- A screen between the operator's face and a 2 mm cutter at 10,000 rpm. The operator has to watch the cut through it.
- Datum: x from the clamp slide's middle, y backward, z up from the bench.
- Hinge: a fixed 4 mm pin at y -91, z 145. Lugs hold it at x 8.7 to 11.3 and 16.2 to 18.8 on each side.
- It rests on a shield whose top is at z 166.5 and whose front curves down toward the hinge.
- Magnets of 8 x 4 x 4 mm sit under that top at x ±51, y -46; 3 N should keep it shut.
- The clamp's seat comes forward to y -48, x ±47, up to z 170.5. The table under it comes forward to y -57, up to z 165.5, in an opening of the shield that reaches x ±48 and y -63.5. A blade at z 197 ends at y -45, and the key's head sticks out in front of it.
- Over the guard, fixed covers begin at z 253 and end in front at y -42, from z 262 up at y -44. From y -19 back a skirt hangs down to z 224, in front of the cutter only to z 230.
- The cutter turns at y 10 and cuts at about z 197.
- It opens forward by more than a right angle to free the clamp.
- Thrown brass chips, wiping, rough hands. 1,500 a year.

Seeing the cut and stopping chips both point to polycarbonate, moulded clear in a polished mould with 2 mm walls.

A flat screen at y -50 would touch the key's head. The middle therefore bulges forward, 88 mm wide, and leaves about 30 mm in front of the blade's end at its height. A flange 118 mm wide surrounds the bulge and stiffens the screen. It rises to z 258.

If it ended at z 227, a slot of 26 mm would stay open under the covers. Chips could leave the cut through it at 29 to 47 degrees upward, and 450 mm in front of the cutter that is about 450 to 680 mm above the bench, where the operator's face is. Even at z 250 those from 44 to 47 degrees would pass. At z 258 the flange's back edge, at y -44, stands 2 mm in front of the covers' lower edge, and stops chips up to 48 degrees. It swings forward, away from the covers, and passes z 262 only at y -55, so the guard still opens.

The lower edges follow the shield's nose and lean 3 degrees, because the mould's halves shut there. A wider gap lets the clamp's seat come forward beneath the flange. Beside the gap, at x ±52, two magnets of the same size as the shield's are glued behind the flange, right above those.

Four ears, 4.2 mm wide, turn on the pin: one inside each pair of lugs and one outside, so the guard can't wander sideways. A notch in the front edge meets the lugs at 113 degrees and stops the swing.

It screens the front only. The sides stay open for the clamp's knob.

The guard is lifted for every key, and that must cut the power of spindle and slides before the flange has lifted 10 mm. The shield's designer is asked for two switches under the shield's curved front, at x ±42, y -72. Their upright plungers stand 4 mm out of it, and the lower edges of the bulge's sides press them down by 2 mm, so the guard needs no new shape. When the flange has lifted 10 mm, those edges have risen 4 mm, and both switches have sprung open. Each may push with 0.3 N. The edges slope, so the two lift the guard with 16 N mm about the pin, while its own 45 g hold it down with 12; that leaves 2.9 of the magnets' 3 N. Switches as light as that can't break the motors' 4.5 A. Each therefore works a relay of its own, and the contacts of the two relays sit in series in the motors' supply: if a chip jams one switch, the other still cuts it. A single positive-opening switch would need a cam that turns below the pin, and the shield's wall, 4 mm behind the pin, leaves no room for it.

The controller's designer is asked for the two relays, to read both switches and both relays, and to keep spindle and slides off while any of them disagree. Closing the guard must not start them again. Without these switches nothing stops the cutter when the guard is lifted, so the machine must not be made without them. Even with them the cutter runs on for a moment after the power is cut. How long is still to be measured, against the time a hand takes to reach it.

CAD program (CadQuery, mm):

```python
"""Guard."""

import math
import cadquery as cq

SHUT_OFF = 3  # degrees: of edges where the halves of a mould meet
Y_SEAT = 148
TUNNEL_TOP = 17.5
SEAT = 5
TABLE_TOP = Y_SEAT + TUNNEL_TOP + SEAT
SHIELD_TOP = 166.5
SHIELD_OPENING = 48
SHIELD_LIP = -63.5
HINGE_Y = -91
HINGE_Z = 145
LUGS = [-17.5, -10, 10, 17.5]
EAR_X = 20
EAR = 4.2
INNER_EAR_X = (LUGS[2] + LUGS[3] - EAR) / 2  # an ear outside each pair of lugs, and one between them
HINGE_D = 4
GUARD_HALF = 59
GUARD_TOP = 258  # above the covers' lower edge, so that no chip flies out between them
GUARD_Y = -50
GUARD_BACK = -44
GUARD_WALL = 2
BULGE_HALF = 44
BULGE_TOP = 215
GUARD_LOW, GUARD_NOTCH = HINGE_Z - 1.7, HINGE_Z + 6.2  # the front edge, and the notch in it, which meets the lugs when the guard is open


def rise(length, draft):
    return length * math.tan(math.radians(draft))


def block(start, end, half, low, top, radius, draft):
    """A block with rounded corners, drawn forward along y; it narrows toward its end."""
    by = rise(start - end, draft)
    first = cq.Sketch().rect(2 * half, top - low).vertices().fillet(radius)
    last = cq.Sketch().rect(2 * (half - by), top - low - 2 * by).vertices().fillet(radius - by)
    return (
        cq.Workplane("XZ", origin=(0, start, (low + top) / 2))
        .placeSketch(first, last.moved(cq.Location(cq.Vector(0, 0, start - end))))
        .loft(ruled=True)
    )


def guard_form(w):
    back, low, cove, edge = GUARD_BACK + 2 * bool(w), 120, GUARD_WALL / 2 + w, 1.5 * GUARD_WALL - w
    front = GUARD_Y + w

    profile = (
        cq.Workplane("YZ", origin=(-60, 0, 0))
        .polyline([(-30, 110), (-30, BULGE_TOP + 8), (-68, BULGE_TOP + 8), (HINGE_Y - 3, HINGE_Z + 7), (HINGE_Y - 4, 110)])
        .close()
    )
    if w:
        profile = profile.offset2D(-w, "intersection")
    side = (
        profile.extrude(120)
        .edges(cq.selectors.NearestToPointSelector((0, HINGE_Y - 3, HINGE_Z + 7)))
        .fillet(20 - w)
    )

    bulge = (
        block(front + 0.5, -100, BULGE_HALF - w, low, BULGE_TOP - w, 7 - w, 3)
        .intersect(side)
        .edges()
        .filter(lambda e: e.BoundingBox().ymax < GUARD_Y)
        .fillet(edge)
    )
    flange = (
        block(back, front, GUARD_HALF - w, low - 10, GUARD_TOP - w, 8 - w, 2)
        .faces("<Y")
        .edges()
        .fillet(edge)
    )
    # the hollow corner where the bulge leaves the flange
    corner = cq.selectors.BoxSelector(
        (-BULGE_HALF - 2, front - 0.1, low - 3), (BULGE_HALF + 2, front + 0.1, BULGE_TOP + 2), boundingbox=True
    )
    return bulge.union(flange).edges(corner).fillet(cove)


def guard_seat():
    """The room of the shield's nose and of the table under the guard; its faces lean open toward the back."""
    lean = lambda y: (y, SHIELD_TOP + rise(y - GUARD_Y, SHUT_OFF))
    nose = (
        cq.Workplane("YZ", origin=(-100, 0, 0))
        .polyline([(HINGE_Y, GUARD_LOW), (HINGE_Y + 0.5, GUARD_LOW + 0.1), (HINGE_Y + 1.5, HINGE_Z + 3.8), (-82, 151.5), lean(-58), lean(0), (0, 80), (HINGE_Y, 80)])
        .close()
        .extrude(200)
    )
    low, top = 100, TABLE_TOP + 1.5
    table = (
        cq.Workplane("XZ", origin=(0, -40, (low + top) / 2))
        .rect(2 * SHIELD_OPENING, top - low)
        .extrude(-40 - (SHIELD_LIP - 4), taper=SHUT_OFF)
    )
    return nose.union(table)


def guard_hem():
    """All under the guard's front edge, with the notch for the shield's lugs; its faces lean open toward the front."""
    length = HINGE_Y + 140

    def outline(by):
        half = [(100, 80), (100, GUARD_LOW + by), (EAR_X + 0.1 + by, GUARD_LOW + by), (EAR_X + 0.1 + by, GUARD_NOTCH + by)]
        return half + [(-x, z) for x, z in reversed(half)]

    return (
        cq.Workplane("XZ", origin=(0, HINGE_Y, 0))
        .polyline(outline(0))
        .close()
        .workplane(offset=length)
        .polyline(outline(rise(length, SHUT_OFF)))
        .close()
        .loft(ruled=True)
    )


ear = (
    cq.Workplane("YZ", origin=(-40, 0, 0))
    .polyline([(HINGE_Y - 4.2, HINGE_Z - 4.2), (HINGE_Y + 4.2, HINGE_Z - 4.2), (HINGE_Y + 4.2, HINGE_Z + 3.5), (HINGE_Y - 1, HINGE_Z + 11), (HINGE_Y - 4.2, HINGE_Z + 2)])
    .close()
    .extrude(80)
    .edges("|X and >Y")
    .edges(">Z")
    .fillet(3)
    .edges("|X and <Z")
    .fillet(4)
)


def drafted(x):
    """The slab of one ear, thickest at the hinge."""
    thick, thin = EAR / 2, EAR / 2 - rise(4.3, 0.6)
    return (
        cq.Workplane("XY", origin=(x, HINGE_Y, 130))
        .polyline([(-thin, -4.3), (thin, -4.3), (thick, 0), (thin, 4.3), (-thin, 4.3), (-thick, 0)])
        .close()
        .extrude(40)
    )


guard = guard_form(0).cut(guard_form(GUARD_WALL)).cut(guard_seat()).cut(guard_hem())
for s in (-1, 1):
    for x in (EAR_X, INNER_EAR_X):
        guard = guard.union(ear.intersect(drafted(s * (x + EAR / 2))))

hinge = (
    cq.Workplane("YZ", origin=(-BULGE_HALF, HINGE_Y, HINGE_Z))
    .circle((HINGE_D + 0.2) / 2)
    .extrude(2 * BULGE_HALF)
)

result = guard.cut(hinge)
```
